An oven's chamber is finished on the bench and then slid into its cabinet from behind, on two skids; 4,000 a year. y is measured from the cabinet's front. Each skid runs over three flat bearers, 40 mm wide, centred at y 66, 220 and 374. On the front one, a 4 mm pin at y 56, 6.5 mm high, has to fix the chamber's place. Two legs stand on the skid at y 79 and 279, on 16 mm washers, with countersunk M5 screws from below, 11.2 mm across the head. Each leg brings up to 140 N. Once in place, M5 x 6 screws come up through 7 mm holes in the bearers, 1.52 mm thick, at y 66 and 374. Insulation hangs 10.6 mm above the bearers and ends at y 341. Room runs from y 3 to 414. The fitter sees little of the front end.

The skid is a sledge that has to find its own place at the blind end. I cut it by laser from 4.76 mm S235 plate, 25 x 362 mm, then drill, countersink and tap it; it is zinc-plated.

In front it has a fork. The mouth is 18 mm wide and catches the 4 mm pin even when the skid is 7 mm off line. It narrows to a 5 mm slot, which leaves 0.5 mm of play each way, so the threads meet the bearers' 7 mm holes. The tail ends at y 400, 59 mm behind the insulation, where it can be pushed.

The leg screws sink into 11.4 mm countersinks and cannot catch on the bearers. The M5 threads run right through; screws enter 4.5 mm and stay below the top. The rear leg bends the plate at its countersunk hole: 140 x 39 x 75 / 114 / 60 mm³ = 60 MPa, safe for S235.

CAD program (FreeCAD, mm):

```python
"""Skid. Screwed under two legs on the bench. Pushed by its tail, it slides over the bearers until its fork lies on the guide pin."""

import math
import FreeCAD as App
import Part
from FreeCAD import Vector

UP = Vector(0, 0, 1)
PLATE = 4.76
CLEAR = {2.9: 3.2, 3: 3.4, 3.5: 4, 4: 4.5, 5: 5.5, 6: 6.6}  # clearance holes by screw size
M5 = 5
LEG_Y = (79, 279)
LEG_SINK = 11.4
SKID_W = 25
SKID_Y = (38, 400)
GUIDE_Y = 56
GUIDE_D = 4
FORK_W = 5
FORK_MOUTH = 18
BEARER_Y = (66, 220, 374)
SKID_SCREW_Y = BEARER_Y[::2]


def drill(points, way, d, depth):
    return [Part.makeCylinder(d / 2, depth, point, way) for point in points]


def cone(points, way, d, angle=90):
    """A countersink."""
    return [Part.makeCone(d / 2, 0, point_length(d, angle), point, way) for point in points]


def point_length(d, angle):
    return d / 2 / math.tan(math.radians(angle / 2))


def pad(size, r, z0, z1, middle=(0, 0)):
    """A round-cornered rectangle, extruded from z0 to z1."""
    corner = Vector(middle[0] - size[0] / 2, middle[1] - size[1] / 2, z0)
    box = Part.makeBox(size[0], size[1], z1 - z0, corner)
    upright = [e for e in box.Edges if e.BoundBox.ZLength > (z1 - z0) / 2]
    return box.makeFillet(r, upright)


def skid_blank():
    nose, tail = SKID_Y
    fork = [(FORK_MOUTH / 2, nose), (FORK_W / 2, GUIDE_Y - GUIDE_D), (FORK_W / 2, GUIDE_Y)]
    skid = pad((SKID_W, tail - nose), 2, 0, PLATE, (0, (nose + tail) / 2))
    points = [Vector(x, y, 0) for x, y in [(-x, y) for x, y in fork[::-1]] + fork]
    sides = Part.makePolygon(points)
    end = Part.Arc(points[-1], Vector(0, GUIDE_Y + FORK_W / 2, 0), points[0]).toShape()
    slot = Part.Face(Part.Wire(sides.Edges + [end])).extrude(UP * PLATE)
    return skid.cut(slot)


skid = skid_blank()
legs = [Vector(0, y, 0) for y in LEG_Y]
screws = [Vector(0, y, 0) for y in SKID_SCREW_Y]
for tool in (
    drill(legs, UP, CLEAR[5], PLATE)
    + cone(legs, UP, LEG_SINK)
    + drill(screws, UP, M5, PLATE)
):
    skid = skid.cut(tool)

result = skid.removeSplitter()
Part.show(result)
```
